This piece carries a servo's motor and screw on a circuit board. Datum: the board's near left corner and top face, x along the screw, mm.

- Motor: 6 x 14, axis y 7.5, z 3.9, front face x 24. Enters from low x with its 2.92 pinion.
- Screw: axis y 13.5, z 3.9. Ball bearing 1 x 3 x 1 centred at x 3.2, thrust 6.6 N both ways. 1.8 collar below x 2.7. Bush 2.5 x 1.4 from x 24, flange 3 x 0.2 outermost. Gear wheel from x 25.8.
- Slider: centre travels x 7.55 to 21.05. Nut 2.9 round, 4.9 long. Runners 4.2 overall, 1.9 high, reaching 4.05 behind centre. Tab 1 x 4.9, pushrods at z 7.05. Enters from below.
- Board holes, 1.0: (13.6, 3.9), (23.4, 3.9), (3.35, 16.65), (23.4, 16.65), (7, 16.8). Slot 1.5 x 1 at (19.5, 16.8). The board is 0.6 thick; thread-forming screws 0.8 x 2.4 come up through the first four holes.

0 to 45 °C, vibration. 100,000 a year.

One tool should place both axes, so this is a single nylon moulding with 1° draft on most walls. It opens towards the board, and two side cores form the bores along the screw.

Two hoops, 0.65 mm thick and bored 5.92, grip the 6 mm can. A 3.5 mm notch in the end wall lets the pinion through.

The bearing drops into a well from above. Two barbs, 0.3 mm wide, narrow its throat to 2.86 and close over the ring, while the well's walls take the 6.6 N. A pad thickens the other end wall from 0.7 to 1.2 mm, so that the bush has a seat to press into, bored 2.43.

The runners slide under ledges 2.0 mm above the board, with 0.05 mm to spare above and below. The tab rises through a slot 1.2 x 19.2, whose ends stop it 0.4 mm past its travel.

Four bosses with 0.6 mm blind holes take thread-forming screws. Two 0.95 mm pilots find the round hole and the slot.

The model, in CadQuery:

```python
"""Frame."""

from math import radians, sqrt, tan
import cadquery as cq

DRAFT = 1
LEAD_IN = 0.15  # chamfer at the mouth of a bore
SHUT_OFF = 2.2  # taper where the mould's halves meet
BOARD_L = 24.5
MODULE = 0.25
PINION_TEETH, WHEEL_TEETH = 9, 39
CENTRES = MODULE * (PINION_TEETH + WHEEL_TEETH) / 2
WHEEL_X = 25.8
AXIS_Z, SCREW_Y = 3.9, 13.5
MOTOR_Y = SCREW_Y - CENTRES
WALL = 0.7
HOUSING_X0, HOUSING_X1, HOUSING_W, HOUSING_H = 1.9, 24.7, 5.5, 6.4
HOUSING_CORNER_R, HOUSING_EDGE_R = 0.6, 0.4
PLINTH_H, PLINTH_STEP = 2.1, 0.05
ROOM_X0, ROOM_X1 = 4.6, HOUSING_X1 - WALL  # the slider's room
ROOM_W, ROOM_R, ROOF_T = 3.6, 0.3, 0.6
GUIDE_W, GUIDE_H = 4.5, 2  # the way for the slider's runners, between the board and two ledges
SLOT_W, SLOT_L = 1.2, 19.2
CRADLE_X0, CRADLE_H = 12.2, 3.8
SADDLE_RELIEF_H = 1.5
HOOP_XS, HOOP_W, HOOP_T, HOOP_BLEND, EDGE_R = (15.2, 20.7), 1.7, 0.65, 0.4, 0.2
CROWN_W, CROWN_H, CROWN_R = 3.3, 4.4, 0.8
SHOULDER_H = 6.25  # where a hoop runs into the housing
MOTOR_GRIP, PINION_NOTCH_D = 0.08, 3.5
BOSS_R, BOSS_H, BOSS_NECK_L, BOSS_EDGE_R = 1.3, 2.3, 1, 0.1
BOSS_HOLE_D, BOSS_HOLE_DEPTH, BOSS_HOLE_CHAMFER, BOSS_HOLE_INSET = 0.6, 2, 0.1, 0.15
NEAR_BOSS_Y, FAR_BOSS_Y = 3.75, 16.8
BOSSES = [(13.6, NEAR_BOSS_Y), (23.4, NEAR_BOSS_Y), (3.35, FAR_BOSS_Y),
          (23.4, FAR_BOSS_Y)]
PILOTS = [(7, FAR_BOSS_Y), (19.5, FAR_BOSS_Y)]
PILOT_D, PILOT_L, PILOT_CHAMFER, PILOT_LUG_R, PILOT_LUG_H = 0.95, 1, 0.3, 0.8, 0.8
FIXINGS = [(x, y + (BOSS_HOLE_INSET if y < SCREW_Y else -BOSS_HOLE_INSET)) for x, y in BOSSES]
BEARING_D = 3
BEARING_W = 1
BEARING_X = 3.2
MOUTH_D, MOUTH_L, LIP_HOLE_D = 3.3, 0.2, 2.4
WELL_PLAY, WELL_DRAFT, SHOULDER_HOLE_D = 0.05, 0.5, 2
THROAT_W, BARB_W, BARB_LAND, BARB_RAMP = 2.86, 0.3, 0.1, 0.8  # two narrow crush barbs give way to the outer ring and close over it
END_BUSH_D = 2.5
END_BUSH_L = 1.4
FLANGE_T = 0.2
END_BUSH_GRIP = 0.07
SPOT_FACE_D = 3.2
FLANGE_X = ROOM_X1 + END_BUSH_L - FLANGE_T
MOTOR_D = 6
MOTOR_L = 14


def slope(angle):
    return tan(radians(angle))


def across(x, y, z=AXIS_Z):
    """A plane square to the screw, with its own X along Y."""
    return cq.Plane((x, y, z), (0, 1, 0), (1, 0, 0))


SEAT_R = (MOTOR_D - MOTOR_GRIP) / 2
HOOP_R = SEAT_R + HOOP_T
CROWN_TOP = AXIS_Z + CROWN_H


def short_of(x, z, angle):
    """The space before a leaning end face that stands at x at the height z."""
    foot, head = (x + (h - z) * slope(angle) for h in (-1, CROWN_TOP))
    return (
        cq.Workplane("XZ", origin=(0, SCREW_Y + HOUSING_W, 0))
        .polyline([(0, -1), (foot, -1), (head, CROWN_TOP), (0, CROWN_TOP)])
        .close()
        .extrude(2 * HOUSING_W)
    )


def hoop_zone(x):
    """The wedge between a hoop's two side faces, which widens towards the board."""
    foot = HOOP_W / 2 + CROWN_TOP * slope(SHUT_OFF)
    return (
        cq.Workplane("XZ", origin=(0, MOTOR_Y + MOTOR_D, 0))
        .polyline([(x - foot, 0), (x + foot, 0), (x + HOOP_W / 2, CROWN_TOP), (x - HOOP_W / 2, CROWN_TOP)])
        .close()
        .extrude(2 * MOTOR_D)
    )


def arch(x, radius, crown_w, crown_h, crown_r):
    """A hoop's shape about the motor's axis: legs down to the board, a half round and the raised crown."""
    blend = crown_r / 2
    blend_x = crown_w / 2 + blend
    blend_y = sqrt((radius + blend) ** 2 - blend_x ** 2)
    neck_x, neck_y = (c * radius / (radius + blend) for c in (blend_x, blend_y))
    foot = radius + AXIS_Z * slope(DRAFT)
    return (
        cq.Workplane(across(x - HOOP_W, MOTOR_Y))
        .moveTo(-foot, -AXIS_Z)
        .lineTo(foot, -AXIS_Z)
        .lineTo(radius, 0)
        .radiusArc((neck_x, neck_y), -radius)
        .radiusArc((crown_w / 2, blend_y), blend)
        .lineTo(crown_w / 2, crown_h - crown_r)
        .radiusArc((crown_w / 2 - crown_r, crown_h), -crown_r)
        .lineTo(crown_r - crown_w / 2, crown_h)
        .radiusArc((-crown_w / 2, crown_h - crown_r), -crown_r)
        .lineTo(-crown_w / 2, blend_y)
        .radiusArc((-neck_x, neck_y), blend)
        .radiusArc((-radius, 0), -radius)
        .close()
        .extrude(2 * HOOP_W)
        .intersect(hoop_zone(x))
    )


def hoop(x):
    """A hoop before its room is taken out, with rounded edges and a blend where it stands on the cradle's wall."""
    blend_w = HOOP_W + 2 * (CROWN_TOP - CRADLE_H - HOOP_BLEND) * slope(SHUT_OFF) + 2 * HOOP_BLEND
    band = arch(x, HOOP_R, CROWN_W, CROWN_H, CROWN_R).edges("not(|X or <Z)").fillet(EDGE_R)
    blend = (
        cq.Workplane("XZ", origin=(x, MOTOR_Y - SEAT_R, CRADLE_H))
        .moveTo(-blend_w / 2, -0.1)
        .lineTo(blend_w / 2, -0.1)
        .lineTo(blend_w / 2, 0)
        .radiusArc((blend_w / 2 - HOOP_BLEND, HOOP_BLEND), HOOP_BLEND)
        .lineTo(HOOP_BLEND - blend_w / 2, HOOP_BLEND)
        .radiusArc((-blend_w / 2, 0), HOOP_BLEND)
        .close()
        .extrude(HOOP_T - EDGE_R)
    )
    return band.union(blend)


def hoop_shoulder(x):
    """The web by which a hoop runs into the housing's top edge."""
    return (
        cq.Workplane()
        .box(2 * HOOP_W, 2 * WALL, SHOULDER_H - CRADLE_H + EDGE_R, centered=(True, True, False))
        .translate((x, SCREW_Y - HOUSING_W / 2, CRADLE_H - EDGE_R))
        .intersect(hoop_zone(x))
        .faces(">Z")
        .edges("|Y")
        .fillet(EDGE_R)
    )


def under_hoop(x):
    """The room under a hoop, open down to the board."""
    return arch(x, SEAT_R, CROWN_W - 2 * HOOP_T, CROWN_H - HOOP_T, CROWN_R / 2)


def under_saddles(x0):
    """The hollow under the motor's saddles, from x0 to the cradle's end wall."""
    foot = SEAT_R - 0.05
    head = foot - SADDLE_RELIEF_H * slope(2 * DRAFT)
    top = SADDLE_RELIEF_H - AXIS_Z
    return (
        cq.Workplane(across(x0, MOTOR_Y))
        .polyline([(-foot, -AXIS_Z), (foot, -AXIS_Z), (head, top), (-head, top)])
        .close()
        .extrude(ROOM_X1 - x0)
        .cut(cq.Workplane(across(x0, MOTOR_Y)).circle(HOOP_R).extrude(ROOM_X1 - x0))
        .cut(cq.Workplane().pushPoints(BOSSES[:2]).circle(BOSS_R).extrude(PLINTH_H))
    )


def between_hoops():
    """The window in the cradle's floor, between the two saddles."""
    return (
        cq.Workplane(origin=(sum(HOOP_XS) / 2, MOTOR_Y, 0))
        .rect(HOOP_XS[1] - HOOP_XS[0], 2 * SEAT_R - 0.1)
        .extrude(CRADLE_H, taper=2 * DRAFT)
        .cut(cq.Workplane(across(HOOP_XS[0], MOTOR_Y)).circle(SEAT_R).extrude(MOTOR_L))
    )


def slider_room():
    """Open to the board: the runners' way, which goes on under the bearing, and the narrower room for the nut above its ledges."""
    x0, x1 = HOUSING_X0 + WALL, ROOM_X1 - GUIDE_H * slope(DRAFT)
    bearing_wall = (
        cq.Workplane(across(HOUSING_X0, SCREW_Y))
        .circle(BEARING_D / 2 + WALL)
        .extrude(BOARD_L / 2)
        .intersect(short_of(ROOM_X0, GUIDE_H, DRAFT))
    )
    guide = (
        cq.Workplane(origin=((x0 + ROOM_X1) / 2, SCREW_Y, 0))
        .rect(ROOM_X1 - x0, GUIDE_W)
        .extrude(GUIDE_H, taper=DRAFT)
        .cut(bearing_wall)
    )
    return (
        cq.Workplane(origin=((ROOM_X0 + x1) / 2, SCREW_Y, GUIDE_H))
        .rect(x1 - ROOM_X0, ROOM_W)
        .extrude(HOUSING_H - ROOF_T - GUIDE_H, taper=DRAFT)
        .faces(">Z")
        .edges()
        .fillet(ROOM_R)
        .union(guide)
    )


def bearing_well():
    """Round seat for the 681 bearing, open to the housing's top, with a narrow barb on each flank. Its play counts at the floor."""
    r, depth = (BEARING_D + WELL_PLAY) / 2, HOUSING_H - AXIS_Z
    floor_w = BEARING_W + WELL_PLAY
    mouth_r, mouth_w = r + depth * slope(WELL_DRAFT), floor_w + 2 * (r + depth) * slope(WELL_DRAFT)
    barb_z = sqrt(r ** 2 - (THROAT_W / 2) ** 2)
    flanks = (
        cq.Workplane("XZ", origin=(BEARING_X, SCREW_Y + BEARING_D, AXIS_Z))
        .polyline([(-floor_w / 2, -r), (floor_w / 2, -r), (mouth_w / 2, depth), (-mouth_w / 2, depth)])
        .close()
        .extrude(2 * BEARING_D)
    )
    barb = (
        cq.Workplane(across(BEARING_X - BARB_W / 2, SCREW_Y))
        .moveTo(THROAT_W / 2, barb_z)
        .lineTo(THROAT_W / 2, barb_z + BARB_LAND)
        .lineTo(mouth_r, barb_z + BARB_LAND + BARB_RAMP)
        .lineTo(mouth_r, 0)
        .lineTo(r, 0)
        .radiusArc((THROAT_W / 2, barb_z), -r)
        .close()
        .extrude(BARB_W)
    )
    return (
        cq.Workplane(across(BEARING_X - BEARING_W, SCREW_Y))
        .moveTo(r, 0)
        .lineTo(mouth_r, depth)
        .lineTo(-mouth_r, depth)
        .lineTo(-r, 0)
        .threePointArc((0, -r), (r, 0))
        .close()
        .extrude(2 * BEARING_W)
        .intersect(flanks)
        .cut(barb)
        .cut(barb.mirror("XZ", (0, SCREW_Y, 0)))
    )


def collar_bore():
    """The stepped mouth round the collar, and the way on through the well to the slider's room."""
    steps = [(HOUSING_X0 - PLINTH_STEP, MOUTH_D), (HOUSING_X0 + MOUTH_L, LIP_HOLE_D), (BEARING_X, SHOULDER_HOLE_D), (ROOM_X0 + WALL, 0)]
    points = [(steps[0][0], 0)]
    for (x0, d), (x1, _) in zip(steps, steps[1:]):
        points += [(x0, d / 2), (x1, d / 2)]
    points.append((steps[-1][0], 0))
    return (
        cq.Workplane(origin=(0, SCREW_Y, AXIS_Z))
        .polyline(points)
        .close()
        .revolve(360, (0, 0), (1, 0))
    )


def bush_pad():
    """Thickens the end wall round the bush, down to the board."""
    r = END_BUSH_D / 2 + WALL
    foot = r + AXIS_Z * slope(DRAFT)
    return (
        cq.Workplane(across(HOUSING_X1 - WALL / 2, SCREW_Y))
        .moveTo(r, 0)
        .threePointArc((0, r), (-r, 0))
        .lineTo(-foot, -AXIS_Z)
        .lineTo(foot, -AXIS_Z)
        .close()
        .extrude(END_BUSH_L)
        .intersect(short_of(FLANGE_X, AXIS_Z + r, -DRAFT))
    )


def bush_seat():
    """With a lead-in, and a spot face for the flange."""
    r = (END_BUSH_D - END_BUSH_GRIP) / 2
    return (
        cq.Workplane(origin=(0, SCREW_Y, AXIS_Z))
        .polyline([(ROOM_X1 - WALL, 0), (WHEEL_X, 0), (WHEEL_X, SPOT_FACE_D / 2), (FLANGE_X, SPOT_FACE_D / 2),
                   (FLANGE_X, r + LEAD_IN), (FLANGE_X - LEAD_IN, r), (ROOM_X1 - WALL, r)])
        .close()
        .revolve(360, (0, 0), (1, 0))
    )


def boss_hole(x, y):
    r = BOSS_HOLE_D / 2
    return (
        cq.Workplane("XZ", origin=(x, y, 0))
        .polyline([(0, 0), (r + BOSS_HOLE_CHAMFER, 0), (r, BOSS_HOLE_CHAMFER), (r, BOSS_HOLE_DEPTH), (0, BOSS_HOLE_DEPTH)])
        .close()
        .revolve(360, (0, 0), (0, 1))
    )


def lug(x, y, r, height):
    """A half round with a neck towards the frame."""
    return (
        cq.Workplane(cq.Plane((x, y, 0), (0, 1 if y < SCREW_Y else -1, 0), (0, 0, 1)))
        .moveTo(0, r)
        .threePointArc((-r, 0), (0, -r))
        .lineTo(BOSS_NECK_L, -r)
        .lineTo(BOSS_NECK_L, r)
        .close()
        .extrude(height)
        .faces(">Z")
        .edges()
        .fillet(BOSS_EDGE_R)
    )


def pilot(x, y):
    return (
        cq.Workplane(origin=(x, y, 0))
        .circle(PILOT_D / 2)
        .extrude(-PILOT_L)
        .faces("<Z")
        .edges()
        .chamfer(PILOT_CHAMFER)
    )


housing_mid, housing_l = (HOUSING_X0 + HOUSING_X1) / 2, HOUSING_X1 - HOUSING_X0
cradle_y0 = MOTOR_Y - HOOP_R - AXIS_Z * slope(DRAFT) - PLINTH_STEP

# screw housing on its plinth
plinth = (
    cq.Workplane(origin=(housing_mid, SCREW_Y, 0))
    .placeSketch(
        cq.Sketch()
        .rect(housing_l + 4 * PLINTH_STEP, HOUSING_W + 4 * PLINTH_STEP)
        .vertices()
        .fillet(HOUSING_CORNER_R + 2 * PLINTH_STEP)
    )
    .extrude(PLINTH_H, taper=DRAFT)
)
frame = (
    cq.Workplane(origin=(housing_mid, SCREW_Y, PLINTH_H))
    .placeSketch(cq.Sketch().rect(housing_l, HOUSING_W).vertices().fillet(HOUSING_CORNER_R))
    .extrude(HOUSING_H - PLINTH_H, taper=DRAFT)
    .faces(">Z")
    .edges()
    .fillet(HOUSING_EDGE_R)
    .union(plinth)
)

# motor cradle with its end wall
cradle = (
    cq.Workplane(origin=(CRADLE_X0, cradle_y0, 0))
    .rect(HOUSING_X1 - CRADLE_X0, SCREW_Y - HOUSING_W / 2 + WALL - cradle_y0, centered=False)
    .extrude(CRADLE_H, taper=DRAFT)
    .edges()
    .filter(lambda e: e.Center().z > 1 and e.Center().y < MOTOR_Y + 1)
    .fillet(EDGE_R)
    .cut(cq.Workplane(across(ROOM_X1 - MOTOR_L, MOTOR_Y)).circle(SEAT_R).extrude(MOTOR_L))
    .cut(cq.Workplane(across(ROOM_X1, MOTOR_Y)).circle(PINION_NOTCH_D / 2).extrude(2 * WALL))
)

# the cradle's plinth, from boss to boss
cradle_plinth = (
    cq.Workplane(origin=(BOSSES[0][0], cradle_y0 - 2 * PLINTH_STEP, 0))
    .rect(BOSSES[1][0] - BOSSES[0][0], WALL, centered=False)
    .extrude(PLINTH_H, taper=DRAFT)
)
frame = frame.union(cradle).union(cradle_plinth)

# two hoops with sprung crowns
for x in HOOP_XS:
    frame = frame.union(hoop(x)).union(hoop_shoulder(x))

# screw bosses, pilots and the bush's pad
for x, y in BOSSES:
    frame = frame.union(lug(x, y, BOSS_R, BOSS_H))
for x, y in PILOTS:
    frame = frame.union(lug(x, y, PILOT_LUG_R, PILOT_LUG_H)).union(pilot(x, y))
frame = frame.union(bush_pad())

# hollows
hollows = [slider_room(), under_saddles(CRADLE_X0), between_hoops(), *map(under_hoop, HOOP_XS),
           *(boss_hole(x, y) for x, y in FIXINGS), bearing_well(), collar_bore(), bush_seat()]
for hollow in hollows:
    frame = frame.cut(hollow)

# slot for the tab
slot = (
    cq.Workplane(origin=((ROOM_X0 + ROOM_X1) / 2, SCREW_Y, HOUSING_H))
    .rect(SLOT_L, SLOT_W)
    .extrude(-ROOF_T - ROOM_R)
)
result = frame.cut(slot)
```
